Batteries on a drone's tray must not slide out forward or backward in flight, yet one person has to lift each out by hand over this low barrier, of which one stands at either end. The tray is 4 mm thick and has three slots in a row at 97 mm pitch, each with a straight part of 40.1 x 4.1 mm and round ends; the row lies 123 mm from the tray's middle, and the packs, 299 mm wide together and 13.6 kg in all, end at 119 mm. They stand on a mat 2 mm thick, with just under 10 mm free above the outer two, and straps hold them down. Allow for their full weight pushing sideways. The yearly number is 600, for outdoor use.

The barrier has to catch the foot of the packs and nothing more. At 10 mm high it stands 8 mm above the mat, so a pack needs a lift of 8 mm, which the space of just under 10 mm above the outer two still allows.

It is routed from 4 mm phenolic laminate, which insulates and bonds well to a tray of sheet. It is 302 mm long and so covers all four packs. Its inner face lies 2 mm from them.

Three tabs, 40 mm wide and 4 mm deep, fill the tray's thickness and are glued in. If all 133 N push at the top edge, the tabs bend with 133 x 10 / 320 mm³ = 4 MPa.

Beside each tab the router cuts a small round relief, so that no corner radius keeps the shoulders off the tray. The upper corners are rounded to 6 mm, since hands and packs pass over them. Glued along its foot, the fence also acts as a rib that stiffens the tray.

The part in build123d (millimetres):

```python
"""End fence, drawn lying flat: y runs up from the tray's top face, x = 0 is the middle of its length, and z is its thickness."""

from build123d import *

TRAY = (390, 324, 4)
FENCE_TAB = 40
FENCE_TABS = (-97, 0, 97)
END_FENCE = (302, 10)


def fence(length, height):
    with BuildPart() as part:
        with BuildSketch() as plan:
            Rectangle(length, height, align=(Align.CENTER, Align.MIN))
            fillet(plan.vertices().group_by(Axis.Y)[-1], 6)
            with Locations(*[(x, 0) for x in FENCE_TABS]):
                Rectangle(FENCE_TAB, TRAY[2], align=(Align.CENTER, Align.MAX))
            with Locations(*[(x + s * (FENCE_TAB / 2 + 2), 0) for x in FENCE_TABS for s in (-1, 1)]):
                Circle(2, mode=Mode.SUBTRACT)  # the router's relief, so that the shoulders seat
        extrude(amount=TRAY[2])
    return part.part


result = fence(*END_FENCE)
```
